- Holds both ends of a toothed belt in a carriage and supports the tool plate above.
- Datum: the carriage body's top face (z 0) and its centre.
- Belt ends: 10 mm wide, lying from 15 to 33 mm either side of centre, teeth sunk in the body, backs 1.2 mm above z 0. Pull up to 235 N.
- Body: a central pocket 10.08 x 28.08 mm, 1.5 mm deep, corners R2.5; an M3 thread in its middle and M5 threads 8.5 mm either side, used by the plate's screws.
- Plate: underside at z 3.6, with a pocket 10.08 x 65.08 mm, 1.5 mm deep, corners R2.5.
- What joins body and plate passes a 12 mm slot in a fixed beam whose top is at z 2.1; the body runs below the slot, the plate above.
- The belt must stay held when the plate is removed. End impacts put 0.8 kN lengthwise through the plate.
- 400 a year.

A clamp that simply presses on the belt grips harder or softer with every turn of the key. Here a heel, 28 mm long, bottoms in the body's pocket, and two jaws reach out over the belt. Their undersides are 1.1 mm above the body, so a 1.2 mm belt back is squeezed by 0.1 mm at any screw torque.

Heel and jaws are milled in one set-up from 6061-T6 flat bar, because that step between them sets the squeeze. Tumbling takes off burrs that could cut the belt; clear anodising follows.

The bar is 65 mm long and 10 mm wide, clearing the beam slot by 1 mm each side. The jaws are 4 mm thick and the plate backs them from above. One countersunk M3 screw holds the clamp by itself, sunk 0.2 mm so that the plate can seat. Two 5.5 mm holes pass the plate's M5 screws.

CAD program (CadQuery, mm):

```python
"""Belt clamp. A bar that carries the plate. Its heel is screwed down in the slider, metal on metal, so that each jaw shuts a belt end in its seat at a fixed gap.

Heights count from the axes of the belt's pulleys: the top face of the slider, the carriage body, is at BELT_LAND = 14.9, which is z 0 in the brief."""

import cadquery as cq

CLEARANCE = {3: 3.4, 4: 4.5, 5: 5.5}
COUNTERSINK_M3 = 6.8  # ISO 10642
LEAD_IN = 0.3
BELT_BACK = 1.2
PULLEY_D = 29.8
BELT_LAND = PULLEY_D / 2
BELT_TOP = BELT_LAND + BELT_BACK
PLATE_Z = 18.5
PLATE_SCREW_SPAN = 17
CLAMP_L, CLAMP_W, CLAMP_R, HEEL_L = 65, 10, 2.5, 28
RECESS, NIP, CLAMP_SCREW_SINK = 1.5, 0.1, 0.2  # the clamp enters slider and plate by RECESS, and squeezes the belt by NIP
HEEL_Z, JAW_Z, CLAMP_TOP = BELT_LAND - RECESS, BELT_TOP - NIP, PLATE_Z + RECESS
PLATE_SCREWS = [-PLATE_SCREW_SPAN / 2, PLATE_SCREW_SPAN / 2]


def rounded_bar(length, z):
    """A bar with round corners, from height z to the top of the clamp."""
    return (
        cq.Workplane("XY", origin=(0, 0, z))
        .rect(CLAMP_W, length)
        .extrude(CLAMP_TOP - z)
        .edges("|Z")
        .fillet(CLAMP_R)
    )


clamp = (
    rounded_bar(HEEL_L, HEEL_Z)
    .union(rounded_bar(CLAMP_L, JAW_Z))
    .faces("<Z or >Z")
    .edges()
    .chamfer(LEAD_IN)
)
clamp = (
    clamp.faces(">Z")
    .workplane(origin=(0, 0, CLAMP_TOP))
    .pushPoints([(0, y) for y in PLATE_SCREWS])
    .hole(CLEARANCE[5])
)
clamp = (
    clamp.faces(">Z")
    .workplane(origin=(0, 0, CLAMP_TOP))
    .cskHole(CLEARANCE[3], COUNTERSINK_M3 + 2 * CLAMP_SCREW_SINK, 90)
)

result = clamp
```
